- A cover for the sliding bar behind a stool's sitter, so that hair and clothing can't be caught.
- Datum: the top of the bar's holder, on the bar's middle line.
- Bar: 30 mm wide, 15 mm deep. With the back at its highest, it bends forward by 7 degrees on a 200 mm radius, starting 200 mm up.
- A screw head on the bar's left side reaches 20 mm from the middle line and moves with the bar.
- The cover fills the space from the holder to the back's bracket: 329.4 mm at the highest, 264.4 mm at the lowest. The bracket's underside is square to the bar, and round the bar it is 50 mm wide and 25 mm deep.
- Room: the back pad is 18 mm in front of the bar's middle line at the closest place beside the folds. In the 5 mm just under the bracket, the pad's boss comes as close as 12.5 mm. The holder is 63 mm wide, and the cover shouldn't overhang it.
- It must follow by hand force, without fasteners, and wipe clean.
- 20,000 a year.

The cover has to lose 65 mm of 329, follow a bend and stay closed. A telescoping sleeve would jam at the bend, so this is a bellows, blow-moulded in LDPE, which folds many times without cracking.

- There are 35 folds over 285 mm. Each closes by less than 2 mm on average, so none is squeezed flat.
- The wall is 0.45 mm and the folds are 6 mm deep, thin and deep enough to follow the back without a noticeable push.
- Inside the folds the clear width is 49 mm. The screw head needs 20 mm to its side and has 24.5.
- Outside, the folds measure 62 x 34 mm. That stays within the holder's width and 1 mm clear of the pad.

Plain necks at both ends stand against holder and bracket, which trap the cover between them. The upper neck has a bead. The two mould halves part along the narrow sides, so the shallow folds release without slides. The ends are moulded closed, and their openings are punched afterwards.

The upper neck ends square to the bar, because the bracket's underside leans 7 degrees with it. A level rim that ended 1.5 mm short of the bracket on the bar's middle line would stand about 3 mm open at the rear with the back at its highest. The neck is long enough that the new cover is lightly pressed there, by 2.5 mm. LDPE that is kept folded takes a set, though: a moulded cover must still reach the bracket after a month with the back at its lowest, or the neck must grow by what is missing.

Both ends have a wall with a 31 x 16 mm opening for the bar, which leaves 0.5 mm of play each way, half the room to the pad. With open necks, the cover could slip up to 9.5 mm sideways, past the edges of holder and bracket, and forward against the pad. At the lower end, a notch on the left, 10 mm wide and reaching 21 mm from the middle line, lets the screw head through.

CAD program (CadQuery, mm):

```python
"""Bellows. The origin is the bar's foot, on its middle line and 84 mm below the holder's top, with the back at its highest; +Y is forward."""

import math
import cadquery as cq

HOLDER_TOP = 14
BAR_FOOT = -70
BAR_LOWER, BAR_BEND, BAR_R, BAR_UPPER = 284, 7, 200, 160
CREST, ROOT, BELLOWS_WALL = (62, 34, 10), (50, 22, 6), 0.45  # folds deep and thin enough to follow the back by hand
FOLDS, NECK_BEAD = [7.5] * 26 + [10] * 9, (53, 25, 7.5)
BAR_HOLE, HEAD_NOTCH, HOLE_R = (31, 16), (21, 10), 1  # through the end walls; the notch is measured from the bar's middle line
BRACKET_H = 58
BAR_TOP = 26
BAR_ARC = BAR_R * math.radians(BAR_BEND)
BAR_L = BAR_LOWER + BAR_ARC + BAR_UPPER


def on_bar(s):
    """The place s along the bar from its foot."""
    bend = math.degrees(min(max(s - BAR_LOWER, 0), BAR_ARC) / BAR_R)
    return cq.Location((0, BAR_R, min(s, BAR_LOWER)), (1, 0, 0), -bend) * cq.Location(
        (0, -BAR_R, max(s - BAR_LOWER - BAR_ARC, 0))
    )


BELLOWS_ENDS = (HOLDER_TOP - BAR_FOOT, BAR_L - BAR_TOP - BRACKET_H / 2 + 2.5)  # the bracket presses the cover by 2.5


def section(size, inset):
    wire = cq.Workplane("XY").rect(size[0] - 2 * inset, size[1] - 2 * inset).val()
    return wire.fillet2D(size[2] - inset, wire.Vertices())


def pleats(wall=0):
    """The bellows' outline at each turn of its skin, or of its inside."""
    s, top = BELLOWS_ENDS
    rows, s, skin = [(s + wall, ROOT)], s + 4, 0.7 * wall
    for pitch in FOLDS:
        root, crest = 0.08 * pitch + skin, 0.34 * pitch + skin
        rows += [(s + root, ROOT), (s + crest, CREST), (s + pitch - crest, CREST), (s + pitch - root, ROOT)]
        s += pitch
    rows += [(s + 3, ROOT), (s + 6, NECK_BEAD), (s + 8, NECK_BEAD), (s + 11, ROOT), (top - wall, ROOT)]
    return [section(size, wall).moved(on_bar(s)) for s, size in rows]


def skin_faces(outlines):
    """The folded skin through the outlines, open at both ends."""
    return [face for face in cq.Solid.makeLoft(outlines, True).Faces() if len(face.Edges()) == 4]  # the loft's end caps have eight


def end_wall(hole, place, lower, upper):
    """Both faces of an end wall, within the outlines at its lower and upper side, and the sides of its hole."""
    rims = [hole.faces(side).wires().val().moved(place) for side in ("<Z", ">Z")]
    faces = [cq.Face.makeFromWires(outline, [rim]) for outline, rim in zip((lower, upper), rims)]
    return faces + [face.moved(place) for face in hole.faces("not |Z").vals()]


outside, inside = pleats(), pleats(BELLOWS_WALL)
walls = skin_faces(outside) + skin_faces(inside)

# The end walls centre the cover on the bar; the lower one lets the screw head through
bar_hole = cq.Workplane("XY").rect(*BAR_HOLE).extrude(BELLOWS_WALL).edges("|Z").fillet(HOLE_R)
notch = cq.Workplane("XY").center(-HEAD_NOTCH[0] / 2, 0).rect(*HEAD_NOTCH).extrude(BELLOWS_WALL).edges("|Z").fillet(HOLE_R)
walls += end_wall(bar_hole.union(notch), on_bar(BELLOWS_ENDS[0]), outside[0], inside[0])
walls += end_wall(bar_hole, on_bar(BELLOWS_ENDS[1] - BELLOWS_WALL), inside[-1], outside[-1])

result = cq.Workplane(obj=cq.Solid.makeSolid(cq.Shell.makeShell(walls)))
```
